Sloping end wall of a fruit crusher's hopper; it also carries the comb against which the knives cut. Distances are from the machine's centre and the top of its frame.
- Lower edge of the slope: 82 mm out, 78 mm up, where the side walls' outer faces are 95 mm each side of centre.
- Upper edge: 281 mm out, 308 mm up, side walls 192 mm each side.
- The side walls bring 12 mm flanges to lie along this wall's edges.
- Rounded caps, welded on, cover the hopper's top corners.
- Below it turns a roller of 77 mm diameter, axis 40 mm out and 30 mm up. Fruit must be led onto it.
- The comb's flange lies on the inside, with M6 screws at the centre and 70 mm each side, 42 mm up the slope from the lower edge.
- The foot of this flange is 99 mm out and the comb's tip 24 mm out. The comb also has an ear at each side, screwed to the side wall 23 mm out.
- A jam pushes on the comb with up to 710 N. Users lean on the top edge.
- Wet with juice, hosed down. 3,000 a year.

This wall has to lead fruit down, stay clean and hold three screws. I make it from 1 mm 304 sheet, laser cut, folded and passivated after welding. Between the given edges it slopes at 49°, and its width grows from about 186 to 380 mm.

Below the slope's lower edge the sheet runs on for 20 mm as a straight tongue. It ends about 5 mm above the roller, so only small bits can drop behind it.

At the top the sheet is folded out to a rim 24 mm wide and then down in a 12 mm lip. This stiffens the free edge and gives hands a rounded bend to lean on. All bends have a 1 mm inside radius.

The comb's screws pass through three 6.6 mm holes. If these took the whole 710 N along the sheet, it would bear 710 / (3 x 6 x 1) = 39 MPa. A push down on the comb's tip, 75 mm in from the flange's foot, would also lever on the screws with 710 x 0.075 = 53 N m, and 1 mm sheet alone would bend under that. But the comb's ears are screwed to the side walls almost straight above the tip, so those walls take this push and the sheet needs no thickening.

The part in CadQuery (millimetres):

```python
"""Comb wall."""

from math import acos, atan2, cos, degrees, hypot, radians, sin, tan
import cadquery as cq

M6_HOLE = 6.6
SHEET = 1
HOPPER_L, HOPPER_W, HOPPER_H = 610, 432, 308
RIM = 24
LIP = 12
THROAT_X, THROAT_Y, THROAT_H = 82, 95, 78
MOUTH_X, MOUTH_Y, RISE = HOPPER_L / 2 - RIM, HOPPER_W / 2 - RIM, HOPPER_H - THROAT_H
END_SLOPE = degrees(atan2(RISE, MOUTH_X - THROAT_X))
SIDE_SLOPE = degrees(atan2(RISE, MOUTH_Y - THROAT_Y))
CORNER = degrees(acos(cos(radians(END_SLOPE)) * cos(radians(SIDE_SLOPE))))
TONGUE = 20  # the end walls run on past the throat, down to the rollers
COMB_ON_WALL = 26
COMB_SCREWS = [(y, COMB_ON_WALL + 16) for y in (-70, 0, 70)]
END_FACE = cq.Plane(
    origin=(THROAT_X, 0, THROAT_H),
    xDir=(0, -1, 0),
    normal=(-sin(radians(END_SLOPE)), 0, cos(radians(END_SLOPE))),
)


def setback(angle, radius=SHEET):
    """From the sharp corner to where a bend of that radius begins."""
    return radius * tan(radians(angle / 2))


def rim(top, wide):
    """The top edge of a wall, folded out and down."""
    c, s = cos(radians(END_SLOPE)), sin(radians(END_SLOPE))
    x, z = THROAT_X + top * c, THROAT_H + top * s
    flat = MOUTH_X + setback(END_SLOPE)
    edge = MOUTH_X + RIM
    return (
        cq.Workplane("XZ")
        .moveTo(x - SHEET * s, z + SHEET * c)
        .radiusArc((flat, HOPPER_H + SHEET), 2 * SHEET)
        .lineTo(edge - 2 * SHEET, HOPPER_H + SHEET)
        .radiusArc((edge, HOPPER_H - SHEET), 2 * SHEET)
        .lineTo(edge, HOPPER_H + SHEET - LIP)
        .lineTo(edge - SHEET, HOPPER_H + SHEET - LIP)
        .lineTo(edge - SHEET, HOPPER_H - SHEET)
        .radiusArc((edge - 2 * SHEET, HOPPER_H), -SHEET)
        .lineTo(flat, HOPPER_H)
        .radiusArc((x, z), -SHEET)
        .close()
        .extrude(wide, both=True)
    )


def make_end_wall():
    length = hypot(RISE, MOUTH_X - THROAT_X)
    spread, top = (MOUTH_Y - THROAT_Y) / length, length - setback(END_SLOPE)
    narrow = THROAT_Y - (SHEET / sin(radians(CORNER)) + setback(CORNER)) * hypot(1, spread)
    wide = narrow + spread * top
    return (
        cq.Workplane(END_FACE)
        .polyline([(-narrow, -TONGUE), (narrow, -TONGUE), (narrow, 0), (wide, top), (-wide, top), (-narrow, 0)])
        .close()
        .extrude(SHEET)
        .union(rim(top, wide))
    )


screw_holes = cq.Workplane(END_FACE).pushPoints(COMB_SCREWS).circle(M6_HOLE / 2).extrude(SHEET)

result = make_end_wall().cut(screw_holes)
```
